Cover the underside of a wing panel 2336 mm long and 900 mm from front to back, on a very light aircraft. Take x from the panel's middle and y from its leading edge. Ribs stand up to 234 mm apart, but 262 mm behind y = 315 mm, where one of the two beside the middle ends; a thin nose sheet ends at y = 36 mm, and a wooden strip forms the rear edge. M4 bolts pass at x = ±18 and ±1157, y = 125 and 305. Cables need a 20 mm way at x = 0, y = 282, and 12 mm sockets face down at x = ±1157, y = 282. Air pressure reaches 50 Pa in gusts. Four panels a year get one.

The cover only has to pass air pressure to the ribs. Polyester film 0.023 mm thick does that. If it sags 3 mm across the widest bay, 262 mm, 50 Pa pulls it with 0.143 N/mm, or 6.2 MPa. One sheet of 2336 by 895 mm weighs about 66 g, and a film twice as thick would add as much again.

I laser-cut it in one piece with all its openings, so none has to be cut on the finished wing. It is formed warm to the curve near the front and glued to the ribs. It runs from the rear edge forward to y = 8 mm, which gives a lap of 28 mm on the nose sheet.

The bolt holes are 4.5 mm, the socket holes 12.5 mm and the cable hole 20 mm. The cable hole also lets the panel breathe as the aircraft climbs.

The part in build123d (millimetres):

```python
"""Inner lower film."""

import math
from functools import cache
from build123d import *

LAP = 12
FILM = 0.023  # polyester covering
PLY = 1.5
HORN_PLY = 2
FLAT = 1  # straight between two arcs of a section
M4_CLEAR = 4.5
PANEL = 2350  # pitch of the panels, nacelles and pylons
JOINT_GAP = 14  # between two panels, under the band
HALF = (PANEL - JOINT_GAP) / 2
CHORD, WING_TILT, WING_Z = 900, 2, 636  # the flat underside slopes by the tilt; the chord line stands at 4 degrees
WING_FLAT = 783
WING_ARCS = [(600, 4), (400, 5), (100, 10), (93, 9), (14, 103), (121, 9), (121, 9), (121, 10), *[(470, 2.5)] * 2, (440, 3, 11), (240, 2), *[(470, 2.5)] * 4, (1500, 2, 33), (450, 1), (1700, 2.5, 4), (1800, 0.5), *[(1800, 3)] * 3]  # radius, angle and flat: a Clark Y section
WEDGE = sum(arc[1] for arc in WING_ARCS) - 180  # at the trailing edge
HARNESS_Y = 282
NOSE_SHEET, NOSE_LOWER, NOSE_UPPER, FILM_LOWER, FILM_UPPER = 0.1, 36, 34, 8, 12  # where the nose shell ends and the films begin
EDGE_W, TONGUE_W, TONGUE_T = 6, 20, 0.8  # trailing edge strips, rebated for the ribs
BOLT_Y = (125, 305)
BOLT_X = 18
WELL_D = 8
FEED_D = 20  # cable hole over the nacelle
BUS_SOCKET_D = 12
TAPE_W, TAPE_LIFT, TAPE_PAST = 54, 0.75, 15  # over the wells of the nacelle's bolts
BAND_W, BAND_T, BAND_LIFT, BAND_LOWER = 64, 0.05, 0.05, 6
MODULE_X = (295, 865)
LEAD_D = 6  # junction button under a laminate
AILERON_X, AILERON_L, AILERON_R, AILERON_SKIN = 700, 722, 19, 0.05  # the middle, from the middle of its panel
COVE_LIP = 746
END_PLAY = 0.2
BUSH_FLANGE = 1
LINK = 110
ARM_PLANE = 12
HATCH_REACH, HATCH_LAP, ARM_SWING = 36, 5, 16  # openings about a servo's shaft
WING_HATCH_W, FIN_HATCH_W, FIN_HATCH_FRONT = 120, 66, 110
TAIL_CHORD, TAIL_NOSE, TAIL_ARCS = 400, (3, 62), [(40, 14), (150, 7), (500, 4), (700, 3), (1500, 3)]
TAIL_WEDGE = 2 * (TAIL_NOSE[1] + sum(angle for _, angle in TAIL_ARCS) - 90)
TAIL_SHELL = 24
FIN_BACK = 284
RUDDER_R = 6.5
FIN_BOTTOM, LOWER_FIN_H, UPPER_FIN_Z, UPPER_FIN_H = 135, 302, 578, 590
LOWER_RUDDER_TOP, UPPER_RUDDER_FOOT = 443, 565
TAILPLANE_HALF = UPPER_FIN_H
KEEL_Z = 500
WAIST = (-68, 84, 45, 2.8)
BOOM_FRONT, BOOM_END, POD_FRONT = 95, 2250, 5
BOOM = ((BOOM_FRONT, *WAIST), (400, *WAIST), (800, *WAIST), (1200, -64, 76, 41, 2.8), (1720, -56, 54, 32, 2.8), (BOOM_END, -44, 36, 24, 2.8))
POD = ((POD_FRONT, *WAIST), (180, *WAIST), (340, *WAIST), (450, -62, 84, 37, 2.8), (550, -48, 82, 23, 3), (600, -36, 76, 12, 4), (615, -22, 66, 8, 5))
PYLON_FRONT, PYLON_END = 8, {"boom": 760, "pod": 585}
PYLON_NOSE, PYLON_TAIL_R, PYLON_TAPER = ((22, 50), (45, 22)), 1.5, {"boom": 9.3, "pod": 17.3}  # in plan: radius and angle of the nose's first arcs; each flank's angle at the tail
PYLON_WEB, PYLON_SLEEVE_D = 2, 8.5
PYLON_FACE, PYLON_BACK = BOLT_Y[0] - PYLON_WEB / 2, BOLT_Y[1] + PYLON_WEB / 2  # the box that carries the load; its fairings lap over it
FAIRING_T, FAIRING_GAP = 0.25, 0.6  # polyester sheet; it stands clear of wing and hull, so that their flexing does not load it
FAIRING_Z, FAIRING_H = 110, 100  # middle and height of the strip that it is cut from
MAST_D = 5
X = Vector(1, 0, 0)


class Aerofoil:
    """A section of flats and arcs that runs clockwise: from the lower trailing edge, round the nose, to the upper one. Places on it are girths."""

    def __init__(self, start, heading, first, arcs):
        self.runs, self.length, point, way = [], 0, Vector(start), math.radians(heading)
        runs = [run for radius, angle, *flat in arcs for run in ((radius * math.radians(angle), radius), (sum(flat) or FLAT, 0))]
        for length, radius in [(first, 0), *runs[:-1], (None, 0)]:
            length = length or (start[0] - point.X) / math.cos(way)  # the last flat ends over the start
            self.runs.append((self.length, length, radius, point, way))
            self.length += length
            point, way = self.state(self.length)
        self.nose = self.solve(lambda s: -math.cos(self.state(s)[1]), 0, self.length)

    @classmethod
    def symmetric(cls, chord, nose, arcs):
        """From the arcs of one side, nose first."""
        point, way = Vector(0, 0), math.pi / 2
        for radius, angle in (nose, *arcs):
            turned = way - math.radians(angle)
            corner = point + Vector(math.sin(way) - math.sin(turned), math.cos(turned) - math.cos(way)) * radius
            point, way = corner + Vector(math.cos(turned), math.sin(turned)) * FLAT, turned
        flat = (chord - corner.X) / math.cos(way)
        return cls((chord, -corner.Y - flat * math.sin(way)), 180 - math.degrees(way), flat, [*arcs[::-1], (nose[0], 2 * nose[1]), *arcs])

    @classmethod
    def flap(cls, parent, radius, wedge, lean):
        """The rear of a parent section, with a round nose about its hinge. lean turns its lower flat."""
        flat = radius / math.tan(math.radians(wedge / 2)) - (parent.at(parent.length) - parent.at(0)).length / math.tan(math.radians(wedge))
        start = Vector(flat, -radius).rotate(Axis.Z, lean)
        return cls((start.X, start.Y), 180 + lean, flat, [(radius, 180 + wedge)])

    @staticmethod
    def solve(f, plus, minus):
        for _ in range(44):
            middle = (plus + minus) / 2
            plus, minus = (middle, minus) if f(middle) > 0 else (plus, middle)
        return plus

    def state(self, girth):
        begin, _, radius, point, way = next((r for r in reversed(self.runs) if r[0] <= girth), self.runs[0])
        if not radius:
            return point + Vector(math.cos(way), math.sin(way)) * (girth - begin), way
        turned = way - (girth - begin) / radius
        return point + Vector(math.sin(way) - math.sin(turned), math.cos(turned) - math.cos(way)) * radius, turned

    def at(self, girth, out=0.0):
        point, way = self.state(girth)
        return point + Vector(-math.sin(way), math.cos(way)) * out

    @cache
    def lower(self, y):
        return self.solve(lambda s: self.at(s).X - y, 0, self.nose)

    @cache
    def upper(self, y):
        return self.solve(lambda s: self.at(s).X - y, self.length, self.nose)

    def floor(self, y):
        return self.at(self.lower(y)).Y

    def roof(self, y):
        return self.at(self.upper(y)).Y

    def tangent(self, girth, x=0.0):
        """The plane that touches a surface of this section, facing out."""
        point, way = self.state(girth)
        return Plane((x, point.X, point.Y), x_dir=X, z_dir=(0, -math.sin(way), math.cos(way)))

    def between(self, a, b):
        """The flats and arcs from girth a to girth b, as (from, to, radius)."""
        return [(max(a, s), min(b, s + length), radius) for s, length, radius, _, _ in self.runs if min(b, s + length) - max(a, s) > 1e-6]

    def edges(self, a, b, out):
        return [Edge.make_three_point_arc(*(self.at(s, out) for s in (p, (p + q) / 2, q))) if radius else Edge.make_line(self.at(p, out), self.at(q, out)) for p, q, radius in self.between(a, b)]

    def area(self, back=None, out=0.0):
        """What the section encloses ahead of y = back."""
        a, b = (self.lower(back), self.upper(back)) if back else (0, self.length)
        return facing(self.edges(a, b, out) + [Edge.make_line(self.at(b, out), self.at(a, out))])

    def strip(self, a, b, inner, thickness):
        """A sheet that lies on the section from girth a to girth b."""
        outer = inner + thickness
        return facing(self.edges(a, b, inner) + self.edges(a, b, outer) + [Edge.make_line(self.at(s, inner), self.at(s, outer)) for s in (a, b)])

    def edge_corners(self):
        """The strip that fills the trailing edge; its tongue runs forward under the ribs."""
        shoulder, tongue = EDGE_W, EDGE_W + TONGUE_W
        corners = self.at(tongue), self.at(0), self.at(self.length), self.at(self.length - shoulder), self.at(shoulder, -TONGUE_T), self.at(tongue, -TONGUE_T)
        return [(p.X, p.Y) for p in corners]

    def rib(self, inset, back=None):
        """A rib's outline: cut off at y = back, or fitted into the trailing edge's rebate."""
        if back:
            return self.area(back, -inset)
        shoulder, tongue = EDGE_W, EDGE_W + TONGUE_W
        rebate = [self.at(self.length - shoulder, -inset), self.at(shoulder, -TONGUE_T), self.at(tongue, -TONGUE_T), self.at(tongue, -inset)]
        rebate[0] = self.at(self.length - shoulder) + (rebate[1] - self.at(self.length - shoulder)).normalized() * inset
        end = self.solve(lambda s: self.at(s, -inset).X - rebate[0].X, self.length, self.nose)
        return facing(self.edges(tongue, end, -inset) + [Edge.make_line(a, b) for a, b in zip([self.at(end, -inset), *rebate[1:]], rebate[1:])])


def facing(edges):
    face = Face(Wire.combine(edges, 1e-5)[0])
    return face if face.normal_at().Z > 0 else -face


def even(rows, count):
    """Rows at even steps, on curves that pass through the given ones and never overshoot them."""
    rows = [(*r[:5], r[5] if len(r) > 5 else (r[1] + r[2]) / 2) for r in rows]
    steps = [math.hypot(b[0] - a[0], max(abs(v - u) for u, v in zip(a[1:4], b[1:4]))) for a, b in zip(rows, rows[1:])]
    rates = [[(v - u) / h for u, v in zip(a, b)] for a, b, h in zip(rows, rows[1:], steps)]
    slopes = [rates[0], *([2 * p * q / (p + q) if p * q > 0 else 0 for p, q in zip(a, b)] for a, b in zip(rates, rates[1:])), rates[-1]]
    out = []
    for i in range(count):
        s, k = i * sum(steps) / (count - 1), 0
        while k < len(steps) - 1 and s > steps[k]:
            s, k = s - steps[k], k + 1
        t, h = s / steps[k], steps[k]
        out.append([(1 + 2 * t) * (1 - t) ** 2 * a + t * (1 - t) ** 2 * h * p + t * t * (3 - 2 * t) * b + t * t * (t - 1) * h * q for a, b, p, q in zip(rows[k], rows[k + 1], slopes[k], slopes[k + 1])])
    return out


def row_at(rows, y, wall=0.0):
    fine = even(rows, 200)
    a, b = next((a, b) for a, b in zip(fine, fine[1:]) if b[0] >= y - 1e-6)
    y, bottom, top, half, power, waist = (u + (v - u) * (y - a[0]) / (b[0] - a[0]) for u, v in zip(a, b))
    return y, bottom + wall, top - wall, half - wall, power, waist


TILTED = Vector(CHORD, 0).rotate(Axis.Z, -WING_TILT)
WING = Aerofoil((TILTED.X, TILTED.Y), 180 - WING_TILT, WING_FLAT, WING_ARCS)
AILERON = Aerofoil.flap(WING, AILERON_R, WEDGE, 0)
AILERON_HINGE = TILTED - AILERON.at(0).rotate(Axis.Z, -WING_TILT)
AILERON_BAY = AILERON_L / 2 + END_PLAY + 2 * BUSH_FLANGE
AILERON_SERVO = AILERON_HINGE - Vector(LINK, 0).rotate(Axis.Z, -WING_TILT)
TAIL = Aerofoil.symmetric(TAIL_CHORD, TAIL_NOSE, TAIL_ARCS)
RUDDER = Aerofoil.flap(TAIL, RUDDER_R, TAIL_WEDGE, TAIL_WEDGE / 2)
RUDDER_HINGE = TAIL_CHORD - RUDDER.at(0).X
RUDDER_SERVO, RUDDER_HORN_Z = RUDDER_HINGE - LINK, UPPER_FIN_Z + PLY + ARM_PLANE
RUDDER_END = PLY + BUSH_FLANGE + END_PLAY
UPPER_RUDDER_H = UPPER_FIN_Z + UPPER_FIN_H - RUDDER_END - UPPER_RUDDER_FOOT
LOWER_RUDDER_H = LOWER_RUDDER_TOP - FIN_BOTTOM - RUDDER_END


class Skin:
    """A sheet bent to a section from one girth to another, and as long as span. Holes are (x, girth, diameter), slots (x, width, from girth, to girth).
    On a symmetric section its ends may be trimmed: rims lists (girth, least x, most x) along one flank, up to the nose."""

    def __init__(self, foil, girths, inner, thickness, span, holes=(), slots=(), rims=()):
        self.foil, self.girths, self.inner, self.thickness, self.span, self.holes, self.slots, self.rims = foil, girths, inner, thickness, span, holes, slots, rims


def skin(sheet):
    with BuildPart() as part:
        with BuildSketch(Plane.YZ.offset(-sheet.span / 2)):
            add(sheet.foil.strip(*sheet.girths, sheet.inner, sheet.thickness))
        extrude(amount=sheet.span)
        for x, girth, d in sheet.holes:
            with Locations(sheet.foil.tangent(girth, x)):
                Cylinder(d / 2, 1, mode=Mode.SUBTRACT)
        for x, width, *girths in sheet.slots:
            with BuildSketch(Plane.YZ.offset(x - width / 2)):
                add(sheet.foil.strip(*girths, -0.5, 1))
            extrude(amount=width, mode=Mode.SUBTRACT)
        for end, way in ((1, -1), (2, 1)) if sheet.rims else ():
            with BuildSketch():
                with BuildLine():
                    rim = Spline(*[(row[end], sheet.foil.at(row[0], sheet.inner + sheet.thickness / 2).X) for row in sheet.rims])
                    back, front, out = rim @ 0 + rim % 0 * -2, rim @ 1 + rim % 1 * 2, X * way * sheet.span
                    Polyline(rim @ 0, back, back + out, front + out, front, rim @ 1)
                make_face()
            extrude(amount=sheet.span, both=True, mode=Mode.SUBTRACT)
    return part.part


def post_x(side):
    """Bolt lines of a panel whose tip lies to that side (0: an inner panel)."""
    return [-BOLT_X, BOLT_X, *(end * (PANEL / 2 - BOLT_X) for end in (-1, 1) if end != side)]


def hatch_girths(foil, servo, lap=0, front=None):
    return foil.lower(servo + HATCH_REACH + lap), foil.lower((front or servo - HATCH_REACH) - lap)


def hatch(foil, servo, width, arm_x, front=None):
    """A self-adhesive patch over a servo's opening, with a slot for the arm; it peels off, and an angled key then reaches the screws."""
    slot = arm_x, 2 * HORN_PLY, foil.lower(servo + ARM_SWING), foil.lower(servo - ARM_SWING)
    return Skin(foil, hatch_girths(foil, servo, HATCH_LAP, front), BAND_LIFT, BAND_T, width + 2 * HATCH_LAP, slots=[slot])


def horn_slot(foil, x):
    return x, HORN_PLY + 0.4, foil.lower(26), foil.lower(2)


def upper_film(side):
    """Whole from edge to edge, so that it holds every rib's cap; the laminates are bonded onto it all over."""
    wells = [(x, WING.upper(y), WELL_D + 0.5) for x in post_x(side) for y in BOLT_Y]
    buttons = [(way * x, WING.upper(HARNESS_Y), LEAD_D + 2) for x in MODULE_X for way in (-1, 1)]
    bay = [(side * AILERON_X, 2 * AILERON_BAY, WING.upper(COVE_LIP), WING.length)] if side else []
    return Skin(WING, (WING.upper(FILM_UPPER), WING.length), 0, FILM, 2 * HALF, wells + buttons, bay)


def lower_film(side):
    holes = [(x, WING.lower(y), M4_CLEAR) for x in post_x(side) for y in BOLT_Y] + [(0, WING.lower(HARNESS_Y), FEED_D)]
    holes += [(x, WING.lower(HARNESS_Y), BUS_SOCKET_D + 0.5) for x in post_x(side) if abs(x) > BOLT_X]
    bay = [(side * AILERON_X, 2 * AILERON_BAY, 0, WING.lower(COVE_LIP)), (side * AILERON_X, WING_HATCH_W, *hatch_girths(WING, AILERON_SERVO.X))] if side else []
    return Skin(WING, (0, WING.lower(FILM_LOWER)), 0, FILM, 2 * HALF, holes, bay)


def joint_band(holes=()):
    return Skin(WING, (WING.lower(BAND_LOWER), WING.length), BAND_LIFT, BAND_T, BAND_W, holes)


def tail_nose(span):
    return Skin(TAIL, (TAIL.lower(TAIL_SHELL), TAIL.upper(TAIL_SHELL)), -NOSE_SHEET, NOSE_SHEET, span)


FIN_HATCH_X = HATCH_LAP + FIN_HATCH_W / 2  # above the fin's foot
SKINS = {
    "Nose shell": Skin(WING, (WING.lower(NOSE_LOWER), WING.upper(NOSE_UPPER)), -NOSE_SHEET, NOSE_SHEET, 2 * HALF),
    "Inner upper film": upper_film(0), "Left upper film": upper_film(1), "Right upper film": upper_film(-1),
    "Inner lower film": lower_film(0), "Left lower film": lower_film(1), "Right lower film": lower_film(-1),
    "Joint band": joint_band(), "Centre band": joint_band([(0, WING.upper(BOLT_Y[0]), MAST_D + 0.5)]),
    "Joint strip": Skin(WING, (0, WING.lower(BOLT_Y[1] + PYLON_SLEEVE_D)), BAND_LIFT, BAND_T, BAND_W),
    "Aileron skin": Skin(AILERON, (0, AILERON.length), 0, AILERON_SKIN, AILERON_L, slots=[horn_slot(AILERON, 0)]),
    "Well tape": Skin(WING, (WING.upper(BOLT_Y[0] - TAPE_PAST), WING.upper(BOLT_Y[1] + TAPE_PAST)), TAPE_LIFT, BAND_T, TAPE_W),
    "Wing hatch": hatch(WING, AILERON_SERVO.X, WING_HATCH_W, 0), "Fin hatch": hatch(TAIL, RUDDER_SERVO, FIN_HATCH_W, PLY + ARM_PLANE - FIN_HATCH_X, FIN_HATCH_FRONT),
    "Upper fin skin": Skin(TAIL, (TAIL.lower(FIN_BACK), TAIL.upper(FIN_BACK)), 0, FILM, UPPER_FIN_H, slots=[(FIN_HATCH_X - UPPER_FIN_H / 2, FIN_HATCH_W, *hatch_girths(TAIL, RUDDER_SERVO, 0, FIN_HATCH_FRONT))]),
    "Lower fin skin": Skin(TAIL, (TAIL.lower(FIN_BACK), TAIL.upper(FIN_BACK)), 0, FILM, LOWER_FIN_H),
    "Long tail nose": tail_nose(UPPER_FIN_H), "Short tail nose": tail_nose(LOWER_FIN_H),
    "Upper rudder skin": Skin(RUDDER, (0, RUDDER.length), 0, FILM, UPPER_RUDDER_H, slots=[horn_slot(RUDDER, RUDDER_HORN_Z - UPPER_RUDDER_FOOT - UPPER_RUDDER_H / 2)]),
    "Lower rudder skin": Skin(RUDDER, (0, RUDDER.length), 0, FILM, LOWER_RUDDER_H),
    "Tailplane skin": Skin(TAIL, (0, TAIL.length), 0, FILM, TAILPLANE_HALF),
}


def pylon_fairing(rows, tip, mouth, arcs):
    """A strip, folded round at y = tip, whose flanks lap over the pylon as far as y = mouth. Its x points up; the last arc takes it out to the pylon's width."""
    length, turn = abs(mouth - tip), 90 - sum(angle for _, angle in arcs)
    plan = lambda radius: Aerofoil.symmetric(length, arcs[0], [*arcs[1:], (radius, turn)])
    foil = plan(Aerofoil.solve(lambda radius: -plan(radius).at(0).Y - BAND_W / 2, length / math.sin(math.radians(turn)), 0))
    rims = []
    for k in range(31):
        girth = foil.length / 2 * math.sin(math.radians(3 * k))  # closer together toward the fold
        spot = foil.at(girth, BAND_LIFT + FAIRING_T / 2)
        y = tip + math.copysign(1, mouth - tip) * spot.X
        _, _, top, half, power, waist = row_at(rows, max(y, rows[0][0]))
        crown = waist + (top - waist) * (1 - abs(spot.Y / half) ** power) ** (1 / power)
        rims.append((girth, crown + FAIRING_GAP - FAIRING_Z, WING_Z + WING.floor(y) - KEEL_Z - FAIRING_GAP - FAIRING_Z))
    return Skin(foil, (0, foil.length), BAND_LIFT, FAIRING_T, FAIRING_H, rims=rims)


SKINS["Pylon nose"] = pylon_fairing(BOOM, PYLON_FRONT, PYLON_FACE + LAP, PYLON_NOSE)
SKINS["Boom fairing"] = pylon_fairing(BOOM, PYLON_END["boom"], PYLON_BACK - LAP, [(PYLON_TAIL_R, 90 - PYLON_TAPER["boom"])])
SKINS["Pod fairing"] = pylon_fairing(POD, PYLON_END["pod"], PYLON_BACK - LAP, [(PYLON_TAIL_R, 90 - PYLON_TAPER["pod"])])


def point(frame, *local):
    return (frame * Pos(*local)).position


def way(frame, *local):
    return point(frame, *local) - frame.position


result = skin(SKINS['Inner lower film'])
```
